- The axle of one lid hinge on a chest freezer. The lid swings 75° on it, many times a day.
- It passes through four steel cheeks, each 2.5 mm thick with an 8.3 mm hole. The fixed base is 48 mm wide over its two cheeks. The wing on the lid is 42 mm wide and sits centrally between them.
- A balancing spring pulls the wing down with 810 N. With a sixth of the 25 kg lid, the pin carries 810 + 25 x 9.81 / 6 = 851 N.
- The hinges stand in pairs. On one side, the next base is 22 mm away and has a pin of its own, so 11 mm is free. The other side is open.
- The pin must not work its way out, and must come out for service.
- Room air, behind the cabinet.
- 2400 a year.

With cheeks this close together, the pin bends little. Each end takes 851 / 2 = 426 N.

- **Diameter:** 8 mm. Shear is 426 / 50.3 = 8.5 MPa. The centres of neighbouring cheeks are 3 mm apart, so bending adds only 426 x 3 / 50.3 = 25 MPa. The 0.3 mm of play in the holes lets the lid turn freely.
- **Head:** 12 mm across and 2 mm thick. It lies on the open side, from which the pin is pushed in.
- **Groove:** 6 mm in diameter and 0.8 mm wide, for a spring clip. It starts 48.6 mm from the head, which leaves 0.6 mm of end play over the 48 mm base. It lies outside the cheeks, so it carries none of the load.
- **End:** the pin stands 3.8 mm out of the base, within the 11 mm allowed, and has a 0.5 mm chamfer to find the holes.

It is turned from 12 mm bar of C45, grooved, parted off and zinc plated.

The part in CadQuery (millimetres):

```python
"""Pivot pin."""

import cadquery as cq

HINGE_W = 48
PIN_D = 8
PIN_HEAD_D = 12
PIN_HEAD_H = 2
PIN_PLAY = 0.6
CLIP_GROOVE = 6
CLIP_W = 0.8
CLIP_AT = HINGE_W + PIN_PLAY
PIN_L = CLIP_AT + 3.2

r, head, groove = PIN_D / 2, PIN_HEAD_D / 2, CLIP_GROOVE / 2

result = (
    cq.Workplane("XZ")
    .polyline([(0, -PIN_HEAD_H), (head, -PIN_HEAD_H), (head, 0), (r, 0), (r, CLIP_AT), (groove, CLIP_AT), (groove, CLIP_AT + CLIP_W),
               (r, CLIP_AT + CLIP_W), (r, PIN_L - 0.5), (r - 0.5, PIN_L), (0, PIN_L)])
    .close()
    .revolve(360, (0, 0, 0), (0, 1, 0))
)
```
